This block insulates and encloses the three poles (L, N, PE; 230 V, 0.21 A) where an installer wires a cabinet fan. Origin: the block's centre on the floor that it stands on; x points to the fan, z up.

- Three contacts at 7.5 mm pitch along y, each 10.1 x 4.5 mm and 14.5 mm high, on pedestals 3 mm high. A spring sits in each.
- Installer's cores come from above at x = 3.1, with insulation up to 3 mm across. A screwdriver, also from above, must reach the spring beside the wire.
- Motor cores, 1.3 mm across, leave low down toward +x. They are already soldered on when the block is fitted, and nothing may fall out meanwhile.
- Two fixed hooks grip at z = 13.1: one at x = 7 to 7.8, y = -3.75, the other at x = -7 to -7.8, y = 0. Each is 3 mm wide.
- V0; 100,000 a year.

Three pockets, open below, drop over the contacts, and the floor then shuts them. That lets a plain open-and-shut mould form everything, with pins for the entries meeting the pocket cores. Unfilled PA6 V0 insulates and is tough enough to snap under the hooks.

Each pocket is 0.2 mm larger than its contact at the top and widens slightly downward. At least 2.4 mm of wall stays between poles.

Each wire entry is a 4 mm funnel that takes in the insulation, then narrows to 2.4 mm to aim the bare wire. A 0.9 x 3.8 mm slot beside it guides the screwdriver onto the spring.

A slot 1.2 mm wide at the foot of each pocket pinches the 1.3 mm motor core. This keeps contact and spring in place until the block is down. Two lugs, 13 mm high and outside the pockets, sit under the hooks, so the fastening never cuts into a pole's insulation.

The model, in build123d:

```python
"""Terminal body."""

from build123d import *

PLAY = 0.2
RIB_DRAFT = 0.6
TERMINAL_L = 13.4
TERMINAL_W = 22.4
TERMINAL_H = 21.5
POLE = 7.5
LEAD_GRIP = 1.2
LEAD_SLOT = 3.5
HOOK_X, HOOK_W, HOOK_H = TERMINAL_L / 2 + 1.1, 3, 13
CONTACT_T = 0.8
CONTACT_W = 4.5
CONTACT_GAP = 8.5
CONTACT_H = 14.5
CONTACT_Z = 3
ENTRY_X = CONTACT_GAP / 2 - 1.15
HOOKS = [Pos(0, -POLE / 2), Rot(0, 0, 180)]
ON_FLOOR, HANGING = (Align.CENTER, Align.CENTER, Align.MIN), (Align.CENTER, Align.CENTER, Align.MAX)


def level(z):
    return Plane.XY.offset(z)


# Three push-in poles; the floor that the block stands on shuts their pockets
roof = CONTACT_Z + CONTACT_H + PLAY
with BuildPart() as body:
    with BuildSketch():
        RectangleRounded(TERMINAL_L, TERMINAL_W, 1)
    extrude(amount=TERMINAL_H, taper=RIB_DRAFT)
    with Locations((-TERMINAL_L / 2, 0, roof + 1.5)):
        Box(TERMINAL_L, TERMINAL_W, TERMINAL_H, align=ON_FLOOR, mode=Mode.SUBTRACT)
    with BuildSketch():  # lugs for the hooks
        with Locations(HOOKS), Locations((HOOK_X - 1.1, 0)):
            Rectangle(2.2, HOOK_W)
    extrude(amount=HOOK_H, taper=RIB_DRAFT)
    with BuildSketch(level(roof)):
        with GridLocations(0, POLE, 1, 3):
            Rectangle(CONTACT_GAP + 2 * CONTACT_T + PLAY, CONTACT_W + PLAY)
    extrude(amount=-TERMINAL_H, taper=-RIB_DRAFT, mode=Mode.SUBTRACT)
    with GridLocations(0, POLE, 1, 3):
        with Locations((ENTRY_X, 0, roof + 1.2)):  # wire entry: a funnel that takes in the insulation
            Cone(1.95, 2, TERMINAL_H - roof - 1.2, align=ON_FLOOR, mode=Mode.SUBTRACT)
            Cone(1.2, 1.95, 1.2, align=HANGING, mode=Mode.SUBTRACT)
        with Locations((ENTRY_X - 1.6, 0, roof)):  # guides a screwdriver down beside the wire, onto the leg of the spring
            Box(0.9, 3.8, 6, align=ON_FLOOR, mode=Mode.SUBTRACT)
        with Locations((TERMINAL_L / 2, 0)):  # pinches the motor's lead, which keeps contact and spring in until the body is on its floor
            Box(6, LEAD_GRIP, LEAD_SLOT, align=ON_FLOOR, mode=Mode.SUBTRACT)

result = body.part
```
